Two of these shafts sit in each robot wrist, 3,000 a year, and each links a bevel gear to a spur gear in the drive of the tool flange. The bevel mate has 14 teeth, module 1.5 and a 4 mm face, with axes at 90°; from the crossing point outward come a 0.5 mm shim, two 688 bearings (8 mm bore, 5 wide) from 14 to 19 and from 55 to 60 mm, and a spur gear with an 8 mm bore and a keyway for a 2 × 2 × 8 key, which ends at 71 mm and must be held endways. Torque is 0.7 N m, 1.6 at the peak, at up to 4,460 rpm in grease.

Everything on the stem has an 8 mm bore, so the stem is one plain ground diameter and bearings and gear slide on from the end. The bevel teeth are cut into the shaft's own head, 23.1 mm over the tips, because a separate gear would need a joint of its own beside the first bearing.

The shoulder behind the head stands at 13.5 mm. The shim between it and the first bearing sets the bevel mesh. A key seat 1.2 mm deep drives the spur gear, and an M3 thread in the end takes the screw that holds it.

At the peak the teeth carry 1.6 / 0.0091 = 176 N, and the stem twists at about 26 MPa across the key seat. The strength is ample; wear at 4,460 rpm is what calls for 16MnCr5 with a hardened head. The shaft is turned against a centre, since it is slender.

The part in CadQuery (millimetres):

```python
"""Cross shaft."""

import math
import cadquery as cq

SHIM = 0.5  # picked at assembly from 0.2 to 0.8, to set a mesh or an end play
PITCH = {3: 0.5, 4: 0.7, 5: 0.8, 6: 1, 8: 1.25, 10: 1.5, 12: 1.75, 14: 1, 16: 2, 20: 1.5}
KEYS = {8: (2, 2, 1.2), 11: (4, 4, 2.5), 14: (5, 5, 3), 22: (6, 6, 3.5), 28: (8, 7, 4)}  # DIN 6885 by shaft: width, height, seat depth
MITRE_MODULE = 1.5
MITRE_FACE = 4
TWIST_TEETH = 14
SPUR_W = 10
BACKLASH = 0.06  # of the module
GEAR_PLATE_X = 50
GEAR_PLATE_T = 10


def polar(r, degrees):
    return r * math.cos(math.radians(degrees)), r * math.sin(math.radians(degrees))


def half_gap(module, teeth, r):
    """Half the angle between two involute teeth at radius r, in radians."""
    pressure = math.radians(20)
    base = module * teeth / 2 * math.cos(pressure)
    local = math.acos(min(base / r, 1))
    return (math.pi / 2 + BACKLASH) / teeth + math.tan(local) - local - math.tan(pressure) + pressure


def mitre_flank(teeth):
    """Root, pitch and tip point of a flank where its cone crosses the plane 1 mm behind the apex; the gap lies on +X."""
    r, points = MITRE_MODULE * teeth / 2, []
    for height, narrow in ((-1.2, 0.88), (0, 1), (1.3, 1)):
        rise = height * MITRE_MODULE / math.sqrt(2)
        angle = narrow * math.sqrt(2) * half_gap(MITRE_MODULE, teeth * math.sqrt(2), r * math.sqrt(2) + height * MITRE_MODULE)
        points.append(polar((r + rise) / (r - rise), math.degrees(angle)))
    return points


def mitre(teeth):
    """Toe tip, heel tip, heel root and toe root."""
    # corners (diameter, z); the apex is the origin, the gear lies below it
    r, up = MITRE_MODULE * teeth / 2, MITRE_MODULE / math.sqrt(2)
    toe = 1 - MITRE_FACE / (r * math.sqrt(2))
    tip, root = (2 * (r + up), up - r), (2 * (r - 1.2 * up), -r - 1.2 * up)
    return tuple(toe * v for v in tip), tip, root, tuple(toe * v for v in root)


def mitre_gaps(teeth):
    def gap(h):
        left, right = ([(x * h, side * y * h) for x, y in mitre_flank(teeth)] for side in (1, -1))
        return (
            cq.Workplane("XY", origin=(0, 0, -h))
            .moveTo(*left[0])
            .threePointArc(left[1], left[2])
            .threePointArc((1.05 * left[2][0], 0), right[2])
            .threePointArc(right[1], right[0])
            .close()
            .val()
        )

    toe_tip, _, heel_root, _ = mitre(teeth)
    cone = cq.Solid.makeLoft([gap(-toe_tip[1] - 0.5), gap(-heel_root[1] + 0.2)], True)
    return cq.Workplane("XY").newObject(
        [cone.rotate(cq.Vector(0, 0, 0), cq.Vector(0, 0, 1), 360 * k / teeth) for k in range(teeth)]
    )


def mitre_head(teeth, back):
    """Corners of a mitre gear's blank, from its back face to its toe."""
    toe_tip, heel_tip, heel_root, _ = mitre(teeth)
    return [(heel_root[0] - 2 * (back + heel_root[1]), -back), heel_tip, toe_tip]


SPUR_X = GEAR_PLATE_X + GEAR_PLATE_T + 1
SHAFT_D = 8
SHAFT_END = -SPUR_X - SPUR_W
SHOULDER_D = 10.5
SHOULDER_Z = SHIM - 14
LEAD = 0.2
KEY_LENGTH = 8
THREAD_D = 3
THREAD_DEPTH = 8

toe_tip, _, _, toe_root = mitre(TWIST_TEETH)

# corners (diameter, z) from the lower end to the upper
corners = [
    (0, SHAFT_END),
    (SHAFT_D - 2 * LEAD, SHAFT_END),
    (SHAFT_D, SHAFT_END + LEAD),
    (SHAFT_D, SHOULDER_Z),
    (SHOULDER_D - 2 * LEAD, SHOULDER_Z),
    (SHOULDER_D, SHOULDER_Z + LEAD),
    (SHOULDER_D, -13),
    *mitre_head(TWIST_TEETH, 13),
    (0, toe_tip[1]),
]
shaft = (
    cq.Workplane("XZ")
    .polyline([(d / 2, z) for d, z in corners])
    .close()
    .revolve(360, (0, 0, 0), (0, 1, 0))
)

# dish
shaft = (
    shaft.faces(">Z")
    .workplane(origin=(0, 0, 0))
    .hole(round(toe_root[0] + 0.3, 1), toe_tip[1] - toe_root[1] + 0.4)
)

# key seat
key_w, _, key_deep = KEYS[SHAFT_D]
shaft = shaft.cut(
    cq.Workplane("YZ", origin=(SHAFT_D / 2 - key_deep, 0, 0.7 - SPUR_X - SPUR_W / 2))
    .slot2D(KEY_LENGTH, key_w, 90)
    .extrude(key_deep + 0.2)
)

# end thread, with its core hole
pitch = PITCH[THREAD_D]
shaft = (
    shaft.faces("<Z")
    .workplane(origin=(0, 0, 0))
    .hole(THREAD_D, THREAD_DEPTH)
    .faces("<Z")
    .workplane(origin=(0, 0, 0))
    .hole(THREAD_D - pitch, THREAD_DEPTH + 3 * pitch)
)

result = shaft.cut(mitre_gaps(TWIST_TEETH))
```
